- Job: the side wall of a small steel amphibian's hull. It keeps the sea out and joins frames, beams and final drive.
- Datum: x aft from midships, z up from the ground.
- Bottom plate, 8 thick with bends of 20 outer radius. Its outer face runs through (2072, 1180), (2072, 802), (1825, 168), (-1744, 168), (-2012, 1051) and (-2012, 1480).
- Decks lie on top: at z 1180 aft of x 260, and at z 1480 at the bow.
- Box beams, 120 square with 12 corners, pass through at (-720, 745), (720, 745) and (-1500, 906).
- Gearbox at (1790, 735): 200 spigot, eight M16 screws on a 244 circle, the first at 22.5 degrees. A 20 thick doubler inside has the threads and takes the moment.
- Covers lap the outside, with M6 bolts at z 1455, x -1510, -1230, -950, -840, -490, -140 and 210.
- Load: 0.6 m of sea water, with frames up to 540 apart.
- Two a year, the same for port and starboard.

The wall has to hold water between frames and locate everything that crosses it; the heavy drive load goes to the doubler. At 6 kPa over 540, a 4 mm plate held at its edges sees 0.5 × 0.006 × 540² / 4² = 55 MPa. That is easy for mild steel S235, which also welds well.

I laser-cut it flat in one piece, so one cut places the beams, the drive and the cover bolts. The outline stands 8 outside the bottom plate's face and follows its bends with 25 radii. That leaves a land for an outside fillet weld along the whole seam.

Beam openings are 122 square with 10 corners. Box tube of this size may be 0.8% over, so up to 121, with corners sharper than 12, and then it won't go into an opening of 120.2 with 12 corners. A fillet weld bridges the gap of 1 a side. The drive hole is 201 for the 200 spigot, and its screw holes are 18, since the threads lie in the doubler. The seven cover holes are tapped M6 in the plate. The top edge steps from 1480 to 1180 at x 260. No feature is handed, so one shape serves both sides.

The part in build123d (millimetres):

```python
"""Hull side, drawn flat: x runs aft from midships, y is the height above the ground (the brief's z), and the thickness lies along z."""

import functools
import math
from build123d import *

AXLE_Z = 745
SPROCKET_X, SPROCKET_Z = 1790, 735
HULL_T = 4
BOW_X, STEP_X, STERN_X = -2020, 260, 2080
KEEL_Z, AFT_DECK_Z, SHEER_Z = 160, 1180, 1480
HULL_LINE = [(STERN_X, AFT_DECK_Z), (STERN_X, 800), (1830, KEEL_Z), (-1750, KEEL_Z), (BOW_X, 1050), (BOW_X, SHEER_Z)]
BEAM = 120
BEAM_GAP, BEAM_HOLE_R = 1, 10  # box tube may be 0.8% over size, with corners sharper than 12
BEAM_X, BOW_BEAM_X, BOW_BEAM_Z = (-720, 720), -1500, 906
DRIVE_HOLE_D = 201
DRIVE_CIRCLE = 244
DRIVE_SCREWS = 8
COVER_SCREW_Z = 1455
BOX_SCREWS_X, WEDGE_SCREWS_X = (-1510, -1230, -950), (-840, -490, -140, 210)


def circle_of(count, diameter, start=0):
    """Points spaced evenly on a bolt circle."""
    return [(diameter / 2 * math.cos(a := math.radians(start + 360 * k / count)), diameter / 2 * math.sin(a)) for k in range(count)]


def shape_of(points, plane=Plane.XY):
    """A sketch through corners (x, y), or (x, y, radius) where the corner is round."""
    with BuildSketch() as sketch:
        Polygon(*[p[:2] for p in points], align=None)
        for x, y, radius in (p for p in points if len(p) == 3):
            fillet(sketch.vertices().sort_by_distance((x, y, 0))[0], radius)
    return plane * sketch.sketch


BEAM_PLACES = [*((x, AXLE_Z) for x in BEAM_X), (BOW_BEAM_X, BOW_BEAM_Z)]
DRIVE_BOLTS = circle_of(DRIVE_SCREWS, DRIVE_CIRCLE, 180 / DRIVE_SCREWS)
COVER_SCREWS = [(x, COVER_SCREW_Z) for x in BOX_SCREWS_X + WEDGE_SCREWS_X]


@functools.cache
def make_hull_side():
    with BuildPart() as side:
        with BuildSketch():
            add(shape_of([HULL_LINE[0], *((*p, 25) for p in HULL_LINE[1:-1]), HULL_LINE[-1], (STEP_X, SHEER_Z), (STEP_X, AFT_DECK_Z)]))
            with Locations(*BEAM_PLACES):
                RectangleRounded(BEAM + 2 * BEAM_GAP, BEAM + 2 * BEAM_GAP, BEAM_HOLE_R, mode=Mode.SUBTRACT)
            with Locations((SPROCKET_X, SPROCKET_Z)):
                Circle(DRIVE_HOLE_D / 2, mode=Mode.SUBTRACT)
                with Locations(*DRIVE_BOLTS):
                    Circle(9, mode=Mode.SUBTRACT)
            with Locations(*COVER_SCREWS):
                Circle(3, mode=Mode.SUBTRACT)
        extrude(amount=HULL_T)
    return side.part


result = make_hull_side()
```
